We need a folding propeller blade for a spraying drone. Two make a propeller 762 mm across that turns clockwise seen from above; 1,800 blades a year.

The blade turns on an upright post, 7.9 mm thick, whose axis is 38 mm from the rotor's. It lies between flat washers 6 mm apart, 20 mm wide below and 16 mm above; a spring presses the upper one onto the blade with about 140 N. A fixed stop starts 11.5 mm inward of the post's axis, 14 mm wide, and the blade must swing 90 degrees either way past it.

A pair should lift 64 N at 2,700 rpm for no more than 3.2 N m, and 147 N at 4,100 rpm for no more than 6.5 N m. The motor can reach 5,040 rpm unloaded on a full battery, at 50.4 V. The blade meets rain, grit, sun and spray mist, and pairs must balance.

A twisted, tapering aerofoil repeated 1,800 times a year is a moulding. PA6-GF30 takes the shape, though it loses strength when damp.

The root is a flat eye, 22 mm wide and 6 mm thick, rounded at 11 mm about its hole so that it clears the stop by 0.5 mm. Outboard the neck narrows to about 19.5 mm, then the chord grows to about 58 mm near 120 mm radius and tapers to 11.5 mm at the tip. The pitch is 325 mm, so the twist falls from 26 degrees near the root to 8 at the tip, with 6% camber. I estimate 2.3 N m in hover and 5.3 N m at full thrust. Edges end in a 0.9 mm land that the mould can fill.

About 60 g centred 165 mm out pulls 2.8 kN at 5,040 rpm, or 33 MPa beside the hole. Bending is harder: 73 N at about 267 mm radius puts about 140 MPa in the neck before the pull relieves it. A spin test must show that the relief is enough.

CAD program (CadQuery, mm):

```python
"""Clockwise blade."""

import math
import cadquery as cq

HUB_W = 22
PIVOT_R = 38
PIVOT_D = 8
BLADE_T = 6
BLADE_EDGE = 0.9
PROP_PITCH, CAMBER, TWIST_R = 325, 0.06, 100  # the blade is no steeper inside that radius
BLADE_ROWS = [(47, 11, 11, BLADE_T, 0, 0), (54, 9.5, 9.5, BLADE_T, 0, 0.03), (61, 11, 10, BLADE_T, 0, 0.2), (74, 18, 15, 6, 0.5, 0.55),
              (93, 22, 29, 5.8, 1, 0.95), (120, 24, 30, 5.5, 1.5, 1), (165, 24, 27, 5, 3, 1), (230, 21, 22, 4, 4.5, 1),
              (300, 15, 17, 3, 6.5, 1), (360, 7.5, 11, 2.5, 8.5, 1), (381, 3.5, 8, 2, 9, 1)]


def faired(rows):
    """The rows with their corners cut, so that the edges run in fair curves."""
    between = [[a + (b - a) * share for a, b in zip(*pair)] for pair in zip(rows, rows[1:]) for share in (0.25, 0.75)]
    return [rows[0], *between[1:-1], rows[-1]]


def blade_chord(row, hand):
    """A station's leading and trailing edge, about the pivot."""
    r, lead, trail, _, rise, share = row
    slope = share * PROP_PITCH / (2 * math.pi * max(r, TWIST_R))
    return cq.Vector(r - PIVOT_R, hand * lead, rise + lead * slope), cq.Vector(r - PIVOT_R, -hand * trail, rise - trail * slope)


def blade_section(row, hand):
    """A cambered aerofoil with a small land at each edge; at the root it is a plain bar."""
    thick, share = row[3], row[5]
    nose, tail = blade_chord(row, hand)
    shares = (0, 0.04, 0.12, 0.3, 0.5, 0.75, 1)
    full = (0, 0.45, 0.78, 1, 0.86, 0.47, 0)
    land, arch = thick + (BLADE_EDGE - thick) * share, 4 * share * CAMBER * (nose - tail).Length
    skins = [[nose + (tail - nose) * s + cq.Vector(0, 0, side * (land + (thick - land) * f) / 2 + arch * s * (1 - s))
              for s, f in zip(shares, full)] for side in (1, -1)]
    curves = [cq.Edge.makeSpline(skin, parameters=[s ** 0.75 for s in shares]) for skin in skins]
    return cq.Wire.assembleEdges([curves[0], cq.Edge.makeLine(skins[0][-1], skins[1][-1]),
                                  curves[1], cq.Edge.makeLine(skins[1][0], skins[0][0])])


hand = -1

neck = BLADE_ROWS[0][0] - PIVOT_R
blade = cq.Solid.makeLoft([blade_section(row, hand) for row in faired(BLADE_ROWS)])
hub = (
    cq.Workplane("XY")
    .moveTo(0, -HUB_W / 2)
    .lineTo(neck, -HUB_W / 2)
    .lineTo(neck, HUB_W / 2)
    .lineTo(0, HUB_W / 2)
    .threePointArc((-HUB_W / 2, 0), (0, -HUB_W / 2))
    .close()
    .moveTo(0, 0)
    .circle(PIVOT_D / 2 + 0.05)
    .extrude(BLADE_T / 2, both=True)
)

result = cq.Workplane(obj=blade).union(hub)
```
